This part joins the left calf of a walking exoskeleton to its ankle.

Datum: floor just ahead of the ankle's middle, x outward, y rearward, z up.
- The pitch axis lies along x at y = 9, z = 144. Two 32005 taper bearings, 25 × 47 × 15, sit in this part. The foot link's fork straddles it from x = 73.5 to 106.5, with 38.5 mm free round the axis. Its inner cheek fills x = 68 to 73.5, 33 mm in radius round the axis.
- A tooth in the fork points rearward and 40 degrees down, its faces 9 above and 1 below the radial line. Pitch must stop at 17 degrees toe up and 10 down. Below the tooth, x = 76 to 92 is free to 46.5 mm from the axis.
- The leg's slider lies on x = 91, with M6 threads at (y, z) = (93, 155), (93, 245), (150, 155), (150, 245), (150, 355).
- The calf plate lies on y = 156, with M6 holes at x = 79.5, z = 175, 225, 275, 335.
- A cable with its plug crosses at y = 141, z = 303.

Load: 4.3 kN upward at x = 0; 250 N m on the stops. 50 a year.

The load acts 90 mm inboard of the pivot, so it tips the bearings with 4.3 × 90 = 387 N m. I use the whole width in the fork: a boss from x = 74 to 106, with a bearing seat in each face and a 2 mm shoulder between.

The body is a 23 mm plate of 7075, milled, because it meets neighbours on two square faces and carries the bearing seats. Just above the pivot, 387 N m gives roughly 40 MPa. Higher up the slider stiffens it, so I pocket the plate to a 6 mm web and leave full thickness where the screws are. The heads of the slider's screws are sunk 9 mm into the inner side.

Two lugs, 14 mm thick, reach out to 44.5 mm and overlap the tooth by 6. At 250 N m they meet it with 250 / 0.0415 = 6 kN on 84 mm², or 72 MPa. The inner side is relieved to a radius of 36 for the fork's cheek. A 34 × 16 slot passes the cable and plug.

CAD program (CadQuery, mm):

```python
"""Left ankle bracket."""

import math
import cadquery as cq

PITCH = {3: 0.5, 4: 0.7, 5: 0.8, 6: 1, 8: 1.25}
CLEARANCE = {3: 3.4, 4: 4.5, 5: 5.5, 6: 6.6, 8: 9}  # ISO 273 medium
CAP_HEAD = {3: 5.5, 4: 7, 5: 8.5, 6: 10, 8: 13}
LEAD_IN = 0.5

OVERRUN = 1  # degrees past each end of a range
ANKLE_Y = 9
ANKLE_Z = 144
OBLIQUE = 40
ANKLE_PITCH = (-9, 16)
CALF_Z, CALF_BACK, CALF_SIDE = (140, 371), (156, 163), (68, 91)
ANKLE_BOSS, ANKLE_R = (74, 106), 33
ANKLE_BRACKET = [(ANKLE_Y, CALF_Z[0]), (CALF_BACK[0], CALF_Z[0]), (CALF_BACK[0], CALF_Z[1]), (68, CALF_Z[1]), (68, 272), (-2, 160)]
SLIDER_SCREWS = [(93, 155), (93, 245), (150, 155), (150, 245), (150, 355)]  # y and z
CALF_SCREWS = (175, 225, 275, 335)  # z
CALF_WAY = (141, 303)  # y and z of the wire hole
TAPER_BEARING = (25, 47, 15)
TAPER_SEAT = 46.97
LINK_BAND = (-22, 9)
PITCH_TOOTH, PITCH_LUG, PITCH_LUG_X = (-1, LINK_BAND[1]), 44.5, (77, CALF_SIDE[1])  # z of its faces; their reach; their sides


def disc(r, x0, x1):
    return cq.Workplane("YZ", origin=(x0, ANKLE_Y, ANKLE_Z)).circle(r).extrude(x1 - x0)


def lug(points):
    x0, x1 = PITCH_LUG_X
    return cq.Workplane("YZ", origin=(x0, ANKLE_Y, ANKLE_Z)).polyline(points).close().extrude(x1 - x0)


def turned(body, angle):
    """Turns a body about the ankle's pitch axis."""
    return body.rotate((0, ANKLE_Y, ANKLE_Z), (1, ANKLE_Y, ANKLE_Z), angle)


def is_crossing(edge):
    """Whether an edge lies on the boss, or where a lug meets the bracket's underside."""
    c = edge.Center()
    on_boss = abs(math.hypot(c.y - ANKLE_Y, c.z - ANKLE_Z) - (ANKLE_R - 1)) < 0.01
    return on_boss or (abs(c.z - CALF_Z[0]) < 0.01 and c.y < 100)


def blend(r, x0, x1, *lugs):
    """The bracket's plate, boss and lugs as one, rounded where their outlines cross."""
    body = (
        cq.Workplane("YZ", origin=(x0, 0, 0))
        .polyline(ANKLE_BRACKET).close().extrude(x1 - x0)
        .edges("|X and >Z").fillet(10)
        .edges(cq.selectors.NearestToPointSelector(((x0 + x1) / 2, 68, 272))).fillet(12)
        .union(disc(ANKLE_R - 1, x0, x1))
    )
    for each in lugs:
        body = body.union(each)
    return body.edges("|X").filter(is_crossing).fillet(r)


under, over = PITCH_TOOTH
low, high = ANKLE_PITCH[0] - OVERRUN, ANKLE_PITCH[1] + OVERRUN
upper_lug = lug([(0, over), (PITCH_LUG, over), (PITCH_LUG, over + 19), (0, over + 19)])
lower_lug = (
    lug([(0, under), (PITCH_LUG, under), (PITCH_LUG - 1.5, under - 10), (0, under - 22)])
    .edges(cq.selectors.NearestToPointSelector((sum(PITCH_LUG_X) / 2, ANKLE_Y + PITCH_LUG - 1.5, ANKLE_Z + under - 10)))
    .fillet(3)
)

bracket = (
    blend(5.5, *CALF_SIDE)
    .union(blend(5.5, *PITCH_LUG_X, turned(upper_lug, -OBLIQUE - low), turned(lower_lug, -OBLIQUE - high)))
    .union(disc(ANKLE_R - 1, *ANKLE_BOSS))
    .cut(disc(ANKLE_R + 3, CALF_SIDE[0], ANKLE_BOSS[0]))  # room for the fork
)

window = (
    cq.Workplane("YZ", origin=(CALF_SIDE[0] + 6, 0, 0))
    .polyline([(102, 165), (132, 165), (128, 355), (80, 355), (80, 262), (102, 255)]).close()
    .extrude(CALF_SIDE[1] - CALF_SIDE[0] - 6)
    .edges("|X").fillet(8)
)

# Both bearing seats, with lead-ins at their mouths, and the bore through their shoulder
inner, outer = ANKLE_BOSS
seat_r, shoulder_r, depth = TAPER_SEAT / 2, (TAPER_BEARING[1] - 6) / 2, TAPER_BEARING[2]
bearings = (
    cq.Workplane("XY", origin=(0, ANKLE_Y, ANKLE_Z))
    .polyline([
        (inner, 0),
        (inner, seat_r + LEAD_IN),
        (inner + LEAD_IN, seat_r),
        (inner + depth, seat_r),
        (inner + depth, shoulder_r),
        (outer - depth, shoulder_r),
        (outer - depth, seat_r),
        (outer - LEAD_IN, seat_r),
        (outer, seat_r + LEAD_IN),
        (outer, 0),
    ])
    .close()
    .revolve(360, (0, 0, 0), (1, 0, 0))
)

wire_hole = (
    cq.Workplane("YZ", origin=(CALF_SIDE[0], *CALF_WAY))
    .slot2D(34, 16, 90)
    .extrude(CALF_SIDE[1] - CALF_SIDE[0])
)

bracket = bracket.cut(window).cut(bearings).cut(wire_hole)

# Counterbored clearance holes for the slider's M6 cap screws
inner_side = cq.Plane(origin=(CALF_SIDE[0], 0, 0), xDir=(0, -1, 0), normal=(-1, 0, 0))
bracket = (
    bracket.copyWorkplane(cq.Workplane(inner_side))
    .pushPoints([(-y, z) for y, z in SLIDER_SCREWS])
    .cboreHole(CLEARANCE[6], CAP_HEAD[6] + 0.5, 9, CALF_SIDE[1] - CALF_SIDE[0])
)

# Tapped holes for the calf's M6 x 20 screws, 3 pitches past the tips
bracket = (
    bracket.copyWorkplane(cq.Workplane("ZX", origin=(0, CALF_BACK[0], 0)))
    .pushPoints([(z, 79.5) for z in CALF_SCREWS])
    .hole(6, 20 + 3.1 * PITCH[6] - (CALF_BACK[1] - CALF_BACK[0]))
)

result = bracket
```
